Job: give the upper end of a pump's clamping strap a thread, so that an M8 lock nut can draw the pump together with 2.7 kN. Each pump has two straps, which makes 16,000 pieces a year.

All lengths run upward along the thread's axis from the bottom of a fork in the strap.

- Strap: stainless 304, 4 mm thick; the fork is 7.3 mm wide and 9 mm deep, open at the top.
- Pump head: a lug with a 9 mm slot; its nut seat is at 20.3 mm, square to the axis.
- On the seat: a 1.6 mm washer and the lock nut, 9.2 mm high.
- Above: the head's underside crosses the axis at 43 mm. Washer and nut go on after the strap is in place.

The joint hangs inside the coolant tank and gets wet, at 5 to 60 °C.

The length is squeezed from two sides. Washer and nut end at 20.3 + 1.6 + 9.2 = 31.1 mm, and the thread should come out of the nut. But the nut also has to slip in over the end, under a ceiling at 43 mm. At 33 mm long, the stud stands 1.9 mm out of the nut and leaves 10 mm above it for a nut of 9.2.

I have it headed from stainless 304 wire, which welds well to the strap. The wire is 7.2 mm, the pitch diameter of M8, so the thread is rolled up to 8 mm without cutting, and the plain part drops into the 7.3 mm fork. There it is welded along both prongs, front and back.

The thread is 15 mm long and begins 2.3 mm below the nut seat, so the nut cannot run out of thread before it clamps. Its stress is 2,700 / 36.6 = 74 MPa. The last millimetre is pointed to start the nut.

CAD program (build123d, mm):

```python
"""Strap stud."""

from build123d import *

STUD_D, STUD_L, STUD_THREAD = 7.2, 33, 15


def outline(points):
    """A face through corners (u, v) or (u, v, radius)."""
    with BuildSketch() as face:
        Polygon(*[p[:2] for p in points], align=None)
        for u, v, radius in [p for p in points if len(p) == 3]:
            fillet(face.vertices().sort_by_distance((u, v, 0))[0], radius)
    return face.sketch


def revolved(points):
    with BuildPart() as body:
        with BuildSketch(Plane.XZ):
            add(outline(points))
        revolve(axis=Axis.Z)
    return body.part


r, plain = STUD_D / 2, STUD_L - STUD_THREAD

result = revolved([(0, 0), (r, 0), (r, plain), (4, plain), (4, STUD_L - 1), (3, STUD_L), (0, STUD_L)])
```
